- Sealed main housing of a tethered sewer crawler. Datum: midway between the axles, at axle height; x across, y astern, z up (mm).
- Each side: seven meshing gears, 50 over the tips, 47.5 apart along y, at x 40 to 48. Numbers 2, 3, 5 and 6 turn on fixed 8 mm pins; a 42 mm bearing carrier sits at y 0. A flat cover closes x = 50.
- Inside: two motors, 32 × 116, axes x ±16.5, ending at y −53; their bracket stands on z −18. Circuit board 64 × 122 at y 92, with a 12.7 thick converter below that needs cooling.
- Top: deck plate 89 × 368 × 4, flush at z 39; lift foot on two M5 at (±30, 177).
- Tail (x, z): socket 16 at (0, 14), camera 12 at (23, 8), valve M12 at (−23, 8); tow eye on two M6 at (±22, −20), pulling 5 kN.
- Front: nose on two M5 at (±39, −5).
- 10 m of water; 60 a year.

Most faces seal or locate something, and on a casting they would still need milling, so at 60 a year the body is milled from solid 6061-T6, 100 × 374 × 71.

One bay, 68 wide, opens upward for motors and boards. Each side has a row of round gear pockets, 53 across, which leaves 1.5 round the teeth. Only 3 mm of wall stands between bay and pockets; it thickens to 5 at the bearing carriers. Both rooms hold the same gas, so that wall carries no pressure.

The bay's floor is 6 mm at its thinnest, blind screw holes apart. At 1 bar over 68 mm it sees 0.75 × 0.1 × (68/6)² = 10 MPa. A lower pocket brings the converter within 1.5 of the metal, for a layer of thermal filler.

The tail wall is 20 thick, so the tow eye's M6 threads can be 14 deep and stay blind. Each takes 2.5 kN. Bay corners are R10, for a stout cutter that reaches 61 deep. Seal grooves, 2.1 × 1.15, run round the bay and both rows of gear pockets.

CAD program (build123d, mm):

```python
"""Body."""

from build123d import *

PITCH = {1.6: 0.35, 2: 0.4, 2.5: 0.45, 3: 0.5, 4: 0.7, 5: 0.8, 6: 1.0, 8: 1.25}
GROOVE_W = 2.1
GROOVE_DEPTH = 1.15
LEAD_IN = 0.4
TIGHT = 0.02
BODY_HALF, BODY_END, BODY_LOW, BODY_TOP = 50, 187, -32, 39
BAY_HALF, BAY_FRONT, BAY_REAR, BAY_FLOOR, BAY_R, LEDGE_Z = 34, -173.5, 167, -26, 10, -18
WAIST_HALF, WAIST_Y = 32, 24  # thicker wall at the bevel shafts
DECK_T, DECK_HALF, DECK_FRONT, DECK_REAR = 4, 44.5, -184, 184
DECK_Z = BODY_TOP - DECK_T
NOSE_SCREW_X = 39
NOSE_SCREW_Z = -5
SOCKET_AT, REAR_CAMERA_AT, VALVE_AT, TOW_Z, TOW_SCREW_X = (0, 14), (23, 8), (-23, 8), -20, 22
REAR_CAMERA_D = 12
REAR_CAMERA_SCREWS = (11, -13)
MAIN_BOARD_Y = 92
MAIN_HOLES = (24, 56)
DECK_SOCKETS = [(-23, 104), (22, -35)]
LOOP_AIM = -7
CLIP_AHEAD = 31
CLIP_ARM = 13.5
BOARD_LEDGE = -13
SPACER_H = 3
BRICK = (57.9, 36.8, 12.7)
BRICK_Y = 28
FILLER_T = 1.5  # under the brick, whose height varies by 0.5 either way
BRICK_FLOOR = BOARD_LEDGE + SPACER_H - BRICK[2] - FILLER_T
INLET_HALF, INLET_FLOOR = 20, -19  # the pocket goes on under the supply's plug, 7 below its pins
BRAKE_AT = (3, 160)
EARTH_AT = (26, 159)
VALVE_THREAD = 12
MODULE = 1.25
TEETH = 38
GEAR_STEP = MODULE * TEETH
ROOM_R, ROOM_X = 26.5, 37
BULKHEAD_Y = -53
BRACKET_SCREWS, BRACKET_DOWELS = [(0, -16), (0, 16)], [(0, -44), (0, 0)]
CARRIER_D = 42
CARRIER_SCREW = 25.5
COVER_SCREWS = [(y, z) for z in (-25, 25) for y in (-169, *((k + 0.5) * GEAR_STEP for k in range(-3, 3)), 169)]
DECK_SCREWS = [*((x, k * GEAR_STEP - 12) for x in (-40.5, 40.5) for k in range(-3, 4)), *((x, y) for y in (-180, 180) for x in (-15, 15))]
FOOT_SCREWS = [(-30, 177), (30, 177)]
DOWN, UP = (Align.CENTER, Align.CENTER, Align.MAX), (Align.CENTER, Align.CENTER, Align.MIN)
X = Vector(1, 0, 0)
Y = Vector(0, 1, 0)


def at(point, out, across=None):
    """A place whose z points along out."""
    return Location(Plane(point, across or (Y if abs(Vector(out).X) > 0.9 else X), out))


def corners(half):
    return [(s * half[0], e * half[1]) for s in (-1, 1) for e in (-1, 1)]


def hole(d, depth):
    Cylinder(d / 2, depth, align=DOWN, mode=Mode.SUBTRACT)


def seat(d, depth):
    """A fitting bore with its lead-in."""
    hole(d, depth)
    Cone(d / 2, d / 2 + LEAD_IN, LEAD_IN, align=DOWN, mode=Mode.SUBTRACT)


def tap_drill(size):
    return round(size - PITCH[size], 2)


def tapped(size, depth):
    """A blind tapped hole: the drill goes two pitches deeper than the thread."""
    hole(size, depth)
    hole(tap_drill(size), depth + 2 * PITCH[size])


def rounded(half, y0, y1, r, grow=0.0):
    with BuildSketch() as sketch:
        with Locations((0, (y0 + y1) / 2)):
            RectangleRounded(2 * (half + grow), y1 - y0 + 2 * grow, r + grow)
    return sketch.sketch.face()


def groove(loop, plane):
    """The seal's groove along loop(0), cut into the face that plane lies on."""
    extrude(plane * (loop(GROOVE_W / 2) - loop(-GROOVE_W / 2)), -GROOVE_DEPTH, dir=plane.z_dir, mode=Mode.SUBTRACT)


def room_loop(grow):
    """The row of seven gear pockets, with blended waists."""
    with BuildSketch() as sketch:
        with GridLocations(GEAR_STEP, 0, 7, 1):
            Circle(ROOM_R + grow)
        fillet([v for v in sketch.vertices() if abs(v.Y) > 5], 8 - grow)
    return sketch.sketch.face()


def side_loop(grow):
    return room_loop(2.6 + grow)


def deck_loop(grow):
    return rounded(BAY_HALF, BAY_FRONT, BAY_REAR, BAY_R, 2.3 + grow)


def clip_screw():
    """Where the screw of the lift cable's clip passes the deck, outside its seal."""
    return tuple(round(v, 1) for v in Vector(DECK_SOCKETS[0]) + Vector(-CLIP_ARM, -CLIP_AHEAD).rotate(Axis.Z, LOOP_AIM))[:2]


with BuildPart() as body:
    with Locations((0, 0, BODY_LOW)):
        Box(2 * BODY_HALF, 2 * BODY_END, BODY_TOP - BODY_LOW, align=UP)
    extrude(Plane.XY.offset(DECK_Z) * rounded(DECK_HALF, DECK_FRONT, DECK_REAR, 7, 0.1), DECK_T, mode=Mode.SUBTRACT)
    with BuildSketch(Plane.XY.offset(BOARD_LEDGE)):  # the bay for motors and board
        add(rounded(BAY_HALF, BAY_FRONT, -WAIST_Y, BAY_R))
        add(rounded(BAY_HALF, WAIST_Y, BAY_REAR, BAY_R))
        Rectangle(2 * WAIST_HALF, 4 * WAIST_Y)
    extrude(amount=BODY_TOP - BOARD_LEDGE, mode=Mode.SUBTRACT)
    with BuildSketch(Plane.XY.offset(LEDGE_Z)):  # the bracket's ledge
        add(rounded(BAY_HALF, BAY_FRONT, -WAIST_Y, BAY_R))
        add(rounded(WAIST_HALF, BULKHEAD_Y, WAIST_Y + 3, BAY_R))
    extrude(amount=BOARD_LEDGE - LEDGE_Z, mode=Mode.SUBTRACT)
    brick_y = MAIN_BOARD_Y + BRICK_Y
    extrude(Plane.XY.offset(BRICK_FLOOR) * rounded(BAY_HALF, brick_y - 24, brick_y + 24, BAY_R), BOARD_LEDGE - BRICK_FLOOR, mode=Mode.SUBTRACT)
    extrude(Plane.XY.offset(INLET_FLOOR) * rounded(INLET_HALF, brick_y, BAY_REAR, BAY_R), BOARD_LEDGE - INLET_FLOOR, mode=Mode.SUBTRACT)
    with BuildSketch(Plane.XY.offset(BAY_FLOOR)):  # the floor under motors and bevel wheels
        add(rounded(BAY_HALF, BAY_FRONT, BULKHEAD_Y - 4, BAY_R))
        with GridLocations(2 * WAIST_HALF - 22, 0, 2, 1):
            RectangleRounded(22, 2 * WAIST_Y + 6, BAY_R)
    extrude(amount=LEDGE_Z - BAY_FLOOR, mode=Mode.SUBTRACT)
    groove(deck_loop, Plane.XY.offset(DECK_Z))
    with Locations(*((x, y, DECK_Z) for x, y in DECK_SCREWS)):
        tapped(3, 7)
    with Locations((*clip_screw(), DECK_Z)):
        tapped(3, 6)
    with Locations(*((x, y, DECK_Z) for x, y in FOOT_SCREWS)):
        tapped(5, 12)
    with Locations(*((x, y, LEDGE_Z) for x, y in BRACKET_SCREWS)):
        tapped(4, 8.5)
    with Locations(*((x, y, LEDGE_Z) for x, y in BRACKET_DOWELS)):
        hole(4 - TIGHT, 6)
    with Locations((*BRAKE_AT, INLET_FLOOR), *((x, MAIN_BOARD_Y + y, BOARD_LEDGE) for x, y in corners(MAIN_HOLES))):
        tapped(3, 7)
    with Locations((*EARTH_AT, BOARD_LEDGE)):
        tapped(4, 8.5)
    for s in (1, -1):
        face = Plane((s * BODY_HALF, 0, 0), Y * s, X * s)
        extrude(face * room_loop(0), ROOM_X - BODY_HALF, dir=face.z_dir, mode=Mode.SUBTRACT)
        groove(side_loop, face)
        with Locations(*(at((s * BODY_HALF, y, z), X * s) for y, z in COVER_SCREWS)):
            tapped(4, 8.5)
        with Locations(*(at((s * ROOM_X, k * GEAR_STEP, 0), X * s) for k in (-2, -1, 1, 2))):
            seat(8, ROOM_X - BAY_HALF)
        with Locations(at((s * ROOM_X, 0, 0), X * s)):
            seat(CARRIER_D, ROOM_X - WAIST_HALF)
        with Locations(*(at((s * ROOM_X, e * CARRIER_SCREW, 0), X * s) for e in (1, -1))):
            hole(3, ROOM_X - WAIST_HALF)
    with Locations(*(at((s * NOSE_SCREW_X, -BODY_END, NOSE_SCREW_Z), -Y) for s in (1, -1))):
        tapped(5, 10.5)
    with Locations(*(at((s * TOW_SCREW_X, BODY_END, TOW_Z), Y) for s in (1, -1))):
        tapped(6, 14)
    for (x, z), size in ((SOCKET_AT, 16), (REAR_CAMERA_AT, REAR_CAMERA_D + 0.2), (VALVE_AT, VALVE_THREAD)):
        with Locations(at((x, BODY_END, z), Y)):
            hole(size, BODY_END - BAY_REAR + 2)
    with Locations(*(at((REAR_CAMERA_AT[0], BODY_END, REAR_CAMERA_AT[1] + z), Y) for z in REAR_CAMERA_SCREWS)):
        tapped(3, 7)

result = body.part
```
